The band is the upright wall of a removable bowl round a drone's battery. Heights are measured down from its upper rim, which lies against a flat plate 133 mm across. Four M2 shoulder screws stand up from the rim into that plate, 62 mm from the axis and 90° apart; their heads enter keyholes there, and a turn of 8° locks the bowl. A plastic dome closes the bottom: its skirt is 1.1 mm thick and 129.5 mm across at the top edge, 12 mm down, and narrows by 3° a side below that. The battery reaches 58.5 mm from the axis. If the drone comes down on the dome, 150 N pushes up through the skirt's edge. The battery's surroundings need some air, and the band is seen from all sides in sun and light rain. 120 are made a year.

At 120 a year a ring this wide is printed, in PETG, which stays flat at that size. It stands on its upper rim and then gets a coat of paint.

The wall is 1.1 mm thick round a 130 mm bore and 18.5 mm high. A bead at the top and a lip at the bottom thicken its edges to 133.2 mm across, and 72 shallow ribs run between them.

Inside, a ledge 1.2 mm wide sits just above the dome's edge with 0.2 mm for adhesive. It takes the 150 N over about 380 mm², or 0.4 MPa, so the bond needn't. The ledge's upper side slopes at 45° and so prints without support.

Four bosses, 6.4 mm wide and 5.5 deep, start on the print bed and hold melted-in M2 inserts for the screws. Six openings of 1.6 x 6 mm let air through.

CAD program (CadQuery, mm):

```python
"""Belly band, the way up it is used: z = 0 is its lower edge, and the upper rim, from which the brief measures down, is at z = 18.5."""

from math import cos, radians, sin
import cadquery as cq

ARM_ANGLES = (-45, -135, 135, 45)  # front right, rear right, rear left, front left
INSERT_D, INSERT_L, INSERT_BOSS_D = 3, 3, 6.4
INSERT_DEPTH = INSERT_L + 1.5
LEAD_IN = 0.3
BAND_H = 18.5
BAND_BORE_R = 65
BAND_WALL = 1.1
BEAD_H, LIP_H, BEAD_R, RIBS, RIB_W = 2.5, 1.2, 66.6, 72, 1.6
BAND_VENTS, BAND_VENT, BAND_VENT_Z = 6, (1.6, 8), 11.5
BAND_SCREW_R = 62
BAYONET_TURN = 8
DOME_SKIRT = 6.5
DOME_LEDGE, BOND_LINE = 1.2, 0.2  # the dome's rim is bonded against it


def turned(angle, x, y):
    """The point x, y turned about the origin."""
    return x * cos(radians(angle)) - y * sin(radians(angle)), x * sin(radians(angle)) + y * cos(radians(angle))


BAND_SCREW_ANGLE = ARM_ANGLES[0] + BAYONET_TURN / 2  # the plate's keyholes lie under the drone's arms, out of the rain
BAND_SCREWS = [turned(BAND_SCREW_ANGLE + angle, BAND_SCREW_R, 0) for angle in (0, 90, 180, 270)]

outer = BAND_BORE_R + BAND_WALL
step, seat = BEAD_R - outer, DOME_SKIRT + BOND_LINE
band = (
    cq.Workplane("XZ")
    .polyline([
        (BAND_BORE_R + LEAD_IN, 0), (BEAD_R, 0), (BEAD_R, LIP_H), (outer, LIP_H + step), (outer, BAND_H - BEAD_H - step),
        (BEAD_R, BAND_H - BEAD_H), (BEAD_R, BAND_H), (BAND_BORE_R, BAND_H), (BAND_BORE_R, seat + DOME_LEDGE + 0.4),
        (BAND_BORE_R - DOME_LEDGE, seat + 0.4), (BAND_BORE_R - DOME_LEDGE, seat), (BAND_BORE_R, seat),
        (BAND_BORE_R, LEAD_IN),
    ])
    .close()
    .revolve(360, (0, 0, 0), (0, 1, 0))
)

ribs = (
    cq.Workplane("XY", origin=(0, 0, LIP_H / 2))
    .polarArray(outer - 0.05, 180 / RIBS, 360, RIBS)
    .rect(0.8, RIB_W)
    .extrude(BAND_H - LIP_H)
)

boss_r, boss_reach = INSERT_BOSS_D / 2, BAND_BORE_R + 0.5 - BAND_SCREW_R
boss = (
    cq.Workplane("XY")
    .moveTo(0, -boss_r)
    .lineTo(boss_reach, -boss_r)
    .lineTo(boss_reach, boss_r)
    .lineTo(0, boss_r)
    .threePointArc((-boss_r, 0), (0, -boss_r))
    .close()
    .extrude(-INSERT_DEPTH - 1)
    .val()
)
bosses = (
    cq.Workplane("XY", origin=(0, 0, BAND_H))
    .polarArray(BAND_SCREW_R, BAND_SCREW_ANGLE, 360, len(BAND_SCREWS))
    .eachpoint(lambda loc: boss.moved(loc), True)
)

vents = (
    cq.Workplane("XY", origin=(0, 0, BAND_VENT_Z))
    .polarArray(outer, 30, 360, BAND_VENTS)
    .box(2.4, BAND_VENT[0], BAND_VENT[1] - 2, combine=False)
)

result = (
    band.union(ribs)
    .union(bosses)
    .copyWorkplane(cq.Workplane("XY", origin=(0, 0, BAND_H)))
    .pushPoints(BAND_SCREWS)
    .hole(INSERT_D, INSERT_DEPTH)
    .cut(vents)
)
```
